On an overhead conveyor, this piece joins a trolley to the ring on which a 10 kg part hangs. Measure from the trolley's axle line, at its middle. The trolley has a slot 67 mm long along the track and 6.5 mm wide, closed 10.5 mm above the axles and open below, with two M6 threads on the axle line, 46 mm apart. Under the trolley the piece passes between two track tubes that leave a gap of 22 mm and end 38 mm below the axles. In the same gap run two of the trolley's guide rollers, 20 mm across, centred 47 mm before and behind its middle; they reach down to 32 mm below the axles. The ring is of 12 mm round bar; its straight top side touches the piece 118 mm below the axles and has a 14 mm gap in its middle, which the piece must bridge. A photocell looks across the track 81 mm below the axles and has to see each hanger arrive. We need 120 a year.

The load is only 98 N, so fit decides this part, not strength. I cut it from 6 mm S235 plate by laser, which fills the 6.5 mm slot with a little play. The neck is 66 mm wide for the 67 mm slot and has two 6.6 mm holes for the M6 screws. It keeps that width past the tubes, and so stays 4 mm clear of each guide roller. At 42 mm below the axles the plate steps out to about 107 mm, and it tapers to 60 mm at the bottom. At the photocell's height it is still about 84 mm wide, a broad target. The bottom edge keeps about 54 mm of flat after its corners are rounded, so it bridges the bar's gap with about 40 mm left to weld. All corners have a 4 mm radius, as people handle the hangers. The plate is tumbled, welded to its ring and painted.

The part in CadQuery (millimetres):

```python
"""Hanger plate."""

import cadquery as cq

SIDES = (-1, 1)
CLEAR = {3: 3.4, 4: 4.5, 5: 5.5, 6: 6.6, 8: 9, 10: 11, 12: 13.5, 16: 18}
HANGER_T, HANGER_NECK, HANGER_SCREWS = 6, (33, 10), [(s * 23, 0) for s in SIDES]
HANGER_SHOULDER, HANGER_WAIST = (55, -42), (30, -118)


def mirrored(points):
    return [*points, *((-x, y) for x, y in points[::-1])]


plate = (
    cq.Workplane("XY")
    .polyline(mirrored([HANGER_WAIST, HANGER_SHOULDER, (HANGER_NECK[0], HANGER_SHOULDER[1]), HANGER_NECK]))
    .close()
    .extrude(HANGER_T)
    .edges("|Z")
    .fillet(4)
    .faces(">Z")
    .workplane(origin=(0, 0, 0))
    .pushPoints(HANGER_SCREWS)
    .hole(CLEAR[6])
)

result = plate
```
